A floor rail for a travelling gantry stands on screw feet. This part joins the rail's girder to one foot.

Datum: the foot's axis, and the girder's flat underside as z = 0.

- The girder is 250 mm wide, and the part is welded to its underside.
- The foot has an M24 stud. Its tip is at z = −70, and its thread begins at z = −186.
- One nut above and one below clamp the part to the stud. They are 36 mm across flats and 21.5 mm high.
- The girder must shift at least 7 mm to each side on the stud, and 8 mm up or down.
- A spanner must reach the upper nut from the side.
- Load when the gantry brakes hard: 20 kN down, and 0.7 kN along the rail.
- Dusty workshop floor.
- 1,040 a year.

The part needs a flat seat for the nuts, a flat top to weld, and an open side for the spanner. A slice of square tube has all three. I saw 120 mm lengths from 120 x 120 x 10 S235 tube and lay them with the open ends across the rail. The seat's underside is then at z = −120, and the stud's tip stands 50 mm above it. The upper nut needs 31.5 mm of that, wall included.

A slot 25 mm wide and 41 mm long in the lower wall gives the M24 stud 8 mm of travel each way. Beside it, 79 mm of wall remain. Taken as a beam fixed at both ends, the wall sees 20,000 × 100 / 8 = 250 N m. Its section modulus is 79 × 10² / 6 = 1,317 mm³, so the stress is 190 MPa, below the 235 MPa yield. The bracket is painted with its girder.

The part in FreeCAD (millimetres):

```python
"""Foot bracket. Here z = 0 is the seat's underside, so the girder's underside, the brief's z = 0, lies at z = 120. y runs across the rail."""

import FreeCAD as App
import Part
from FreeCAD import Vector

CLEAR = {3: 3.4, 4: 4.5, 5: 5.5, 6: 6.6, 8: 9, 10: 11, 12: 13.5, 16: 17.5, 24: 25}  # clearance holes


def pm(a, middle=0):
    return middle - a, middle + a


STUB, STUB_WALL = 120, 10
FOOT_SHIFT = 8  # a girder slides so far to each side on its feet, to be set straight and to gauge


def prism(xs, zs, radius, span):
    box = Part.makeBox(xs[1] - xs[0], span[1] - span[0], zs[1] - zs[0], Vector(xs[0], span[0], zs[0]))
    along = [e for e in box.Edges if abs(e.tangentAt(e.FirstParameter).y) > 0.9]
    return box.makeFillet(radius, along)


def tube(xs, zs, wall, span):
    """Square or rectangular hollow section."""
    outer = prism(xs, zs, 2 * wall, span)
    inner = prism((xs[0] + wall, xs[1] - wall), (zs[0] + wall, zs[1] - wall), wall, span)
    return outer.cut(inner)


def slot(shift, width, depth):
    r = width / 2
    a, b = Vector(r, -shift, 0), Vector(r, shift, 0)
    c, d = Vector(-r, shift, 0), Vector(-r, -shift, 0)
    wire = Part.Wire([
        Part.LineSegment(a, b).toShape(),
        Part.Arc(b, Vector(0, shift + r, 0), c).toShape(),
        Part.LineSegment(c, d).toShape(),
        Part.Arc(d, Vector(0, -shift - r, 0), a).toShape(),
    ])
    return Part.Face(wire).extrude(Vector(0, 0, depth))


stub = tube(pm(STUB / 2), (0, STUB), STUB_WALL, pm(STUB / 2))
stub = stub.cut(slot(FOOT_SHIFT, CLEAR[24], STUB_WALL))

result = stub
Part.show(result)
```
